The battery of a small hand-launched drone is reached through a lid in the top of its body. The lid is made in two halves; this is the front one.

Datum: x forward from the joint between the halves, y from the centre, z up from the sill.
- Continue the body's skin. Half width and crown height: 63 and 86 at x 0; 59 and 80 at x 44; 50 and 66 at x 104.
- The sill is flat to x 106, then rises forward at 41° until it meets the crown near x 159. A radius of 40 joins the two.
- The sill holds magnets 6 across and 3 thick at x 76, y ±47. It is 1.8 thick at x 19, y ±55, where round holes 6.3 wide go through it.
- The rear half is glued on at x 0. It has the ridge by which fingers lift the lid, on the crown at x -90.
- Stay on under 5 N of suction, and lift off by hand without tools.
- 50 a year, as light as possible.

The lid carries only 5 N of air load, so mass decides: a 0.6 skin in foamed PLA, printed on the joint face with the nose up. So thin an edge would flap, so a rim 1.8 thick follows the sill, with a large window inside it. A rib 3 wide runs along the crown, and a frame 2.4 deep gives the joint a face to glue.

Two magnets answer those in the sill. Their pockets leave them 0.125 proud, so that the magnets touch while the rim keeps its 0.25 gap. Each sits in a boss that tapers into the rim.

Magnets resist sliding poorly, so two cones enter the sill's holes. They are 5.8 across at the sill, which leaves 0.26 all round, and their taper guides the lid into place.

CAD program (CadQuery, mm):

```python
"""Canopy front, drawn in its place on the aircraft: x from the tail, z from the lowest point. The brief's datum lies at x 996, z 114."""

from math import cos, pi, radians, sin
import cadquery as cq

SKIN = 0.6
RIM = 1.8  # sills, bulkheads, posts and webs that carry load
GLUE = 0.1
SEAM = 0.25  # round canopy, hatch and covers
ROOF = 1.2  # rise over run of every roof that prints without support
LENGTH = 1236
HULL = [
    (0, 7, 97, 108, 122, 2.2, 2.2),
    (40, 13, 88, 107, 129, 2.2, 2.4),
    (135, 25, 68, 104, 146, 2.3, 2.6),
    (230, 35, 52, 102, 160, 2.3, 2.8),
    (350, 47, 34, 100, 171, 2.4, 3.0),
    (480, 58, 19, 100, 184, 2.5, 3.2),
    (600, 65, 13, 100, 194, 2.8, 3.2),
    (705, 68, 13, 100, 198, 3.0, 3.2),
    (830, 68, 17, 100, 201, 2.7, 3.2),
    (925, 67, 22, 100, 202, 2.4, 3.2),
    (985, 64, 27, 100, 201, 2.3, 3.1),
    (1040, 59, 33, 100, 194, 2.2, 3.0),
    (1100, 50, 43, 100, 180, 2.1, 2.7),
    (1160, 39, 54, 99, 159, 2.0, 2.4),
    (1205, 27, 67, 98, 136, 2.0, 2.1),
    (1226, 18, 80, 98, 118, 2.0, 2.0),
    (LENGTH, 10, 88, 98, 108, 2.0, 2.0),
]
CANOPY_SPLIT, CANOPY_FRONT, SILL_Z, SILL_R = 996, 1160, 114, 40
CANOPY_LINE = [(790, 230), (920, SILL_Z), (1102, SILL_Z), (1234, 230)]
CANOPY_WINDOW = [(985, 114, 0, 52), (1040, 114, 0, 47), (1088, 114, 0, 38), (1113, 124, -41, 25), (1140, 147, -41, 0.3)]
FRAME_W = 2.4
LONGERON = 3
PEG_D = 6
CANOPY_MAGNET, CANOPY_PEG = (1072, 47), (1015, 55)
MAGNET_D, MAGNET_T = 6, 3


def between(rows, x):
    """The row at x, on smooth curves through the rows that never overshoot them."""
    k = max(i for i in range(len(rows) - 1) if rows[i][0] <= x or i == 0)
    rate = lambda i, c: (rows[i + 1][c] - rows[i][c]) / (rows[i + 1][0] - rows[i][0])

    def slope(i, c):
        before, after = rate(max(i - 1, 0), c), rate(min(i, len(rows) - 2), c)
        return 2 * before * after / (before + after) if before * after > 0 else 0

    step = rows[k + 1][0] - rows[k][0]
    t = (x - rows[k][0]) / step
    return [(1 - t) ** 2 * ((1 + 2 * t) * rows[k][c] + t * step * slope(k, c)) + t * t * ((3 - 2 * t) * rows[k + 1][c] + (t - 1) * step * slope(k + 1, c)) for c in range(len(rows[0]))]


def hoop(row, inset=0.0):
    """A cross-section of the fuselage, as a left and a right half."""
    x, half, belly, widest, top, full_above, full_below = row
    points = []
    for k in range(13):
        out, up = sin(k * pi / 12) * (k < 12), -cos(k * pi / 12)
        full, high = (full_above, top - widest) if up > 0 else (full_below, widest - belly)
        reach = (out**full + abs(up) ** full) ** (-1 / full)
        points.append(cq.Vector(x, (half - inset) * reach * out, widest + (high - inset) * reach * up))
    way = cq.Vector(0, (half - inset) * pi / 12, 0)
    back = way * -1
    halves = ((points, [way, back]), ([cq.Vector(p.x, -p.y, p.z) for p in points[::-1]], [back, way]))
    return cq.Wire.assembleEdges([cq.Edge.makeSpline(side, tangents=ways, parameters=list(range(13)), scale=False) for side, ways in halves])


def whole_hull(inset):
    stations = [*range(0, 1101, 50), 1135, 1163, 1186, 1204, 1218, 1229, LENGTH]
    return cq.Workplane(obj=cq.Solid.makeLoft([hoop(between(HULL, x), inset) for x in stations]))


def block(x0, x1, y0=-120, y1=120, z0=-10, z1=250):
    return cq.Workplane("XY", origin=(x0, y0, z0)).box(x1 - x0, y1 - y0, z1 - z0, centered=False)


def hull(rear, front, inset=0.0):
    """A length of the plain body, or of the room in it."""
    return whole_hull(inset).intersect(block(rear, front))


def above(line, grow, radius):
    """All that lies above a side line, across the fuselage."""
    return (
        cq.Workplane("XZ")
        .polyline(line)
        .close()
        .offset2D(grow, "intersection")
        .extrude(90, both=True)
        .edges("|Y")
        .edges("<Z")
        .fillet(radius + grow)
    )


def on_sill(spot, up=0.0):
    x, y = spot
    return cq.Workplane("XY", origin=(0, 0, SILL_Z + up)).pushPoints([(x, y), (x, -y)])


def ring_frame(x, wide):
    """A frame on the skin, with sloped flanks."""
    flank = 1.5 * wide + 1.2
    steps = ((-flank, -0.5), (-0.6, wide), (0.6, wide), (flank, -0.5))
    hoops = [hoop(between(HULL, x + step), inset) for step, inset in steps]
    return block(x - flank + 0.2, x + flank - 0.2).cut(cq.Workplane(obj=cq.Solid.makeLoft(hoops, True)))


def bosses(spot, high=4.2):
    cone = cq.Solid.makeCone(9.2 / 2 + high * ROOF, 9.2 / 2, high)
    return on_sill(spot).eachpoint(lambda place: cone.moved(place), True)


def pegs(spot):
    cone = cq.Solid.makeCone((PEG_D + 1) / 2, 1.4 / 2, 2.3, cq.Vector(0, 0, 0.5), cq.Vector(0, 0, -1))
    return on_sill(spot).eachpoint(lambda place: cone.moved(place), True)


def canopy_window(rows):
    sections = []
    for x, z, lean, half in rows:
        turn = radians(90 + lean)
        plane = cq.Plane(origin=(x, 0, z), xDir=(cos(turn), 0, -sin(turn)), normal=(sin(turn), 0, cos(turn)))
        sections.append(cq.Workplane(plane).rect(14, 2 * half).val())
    return cq.Workplane(obj=cq.Solid.makeLoft(sections, True))


def longeron(rear, front, y0, y1, z0, z1, deep=LONGERON):
    """A rib along the skin: what a slab holds of the body's outer layer."""
    return block(rear, front, y0, y1, z0, z1).cut(whole_hull(deep))


rim = (
    block(CANOPY_SPLIT - 10, LENGTH)
    .cut(above(CANOPY_LINE, -SEAM - RIM, SILL_R))
    .union(bosses(CANOPY_MAGNET))
    .cut(canopy_window(CANOPY_WINDOW))
)

# the room runs on past the split, so that the rear end is open
room = (
    hull(CANOPY_SPLIT - 2, CANOPY_FRONT, SKIN)
    .cut(rim)
    .cut(longeron(CANOPY_SPLIT - 10, CANOPY_FRONT, -LONGERON / 2, LONGERON / 2, SILL_Z, 250))
    .cut(ring_frame(CANOPY_SPLIT, FRAME_W))
)

magnet_pockets = on_sill(CANOPY_MAGNET, SEAM / 2).circle(MAGNET_D / 2 + GLUE).extrude(MAGNET_T + GLUE, both=True)

result = (
    hull(CANOPY_SPLIT, CANOPY_FRONT)
    .intersect(above(CANOPY_LINE, -SEAM, SILL_R))
    .cut(room)
    .cut(magnet_pockets)
    .union(pegs(CANOPY_PEG))
)
```
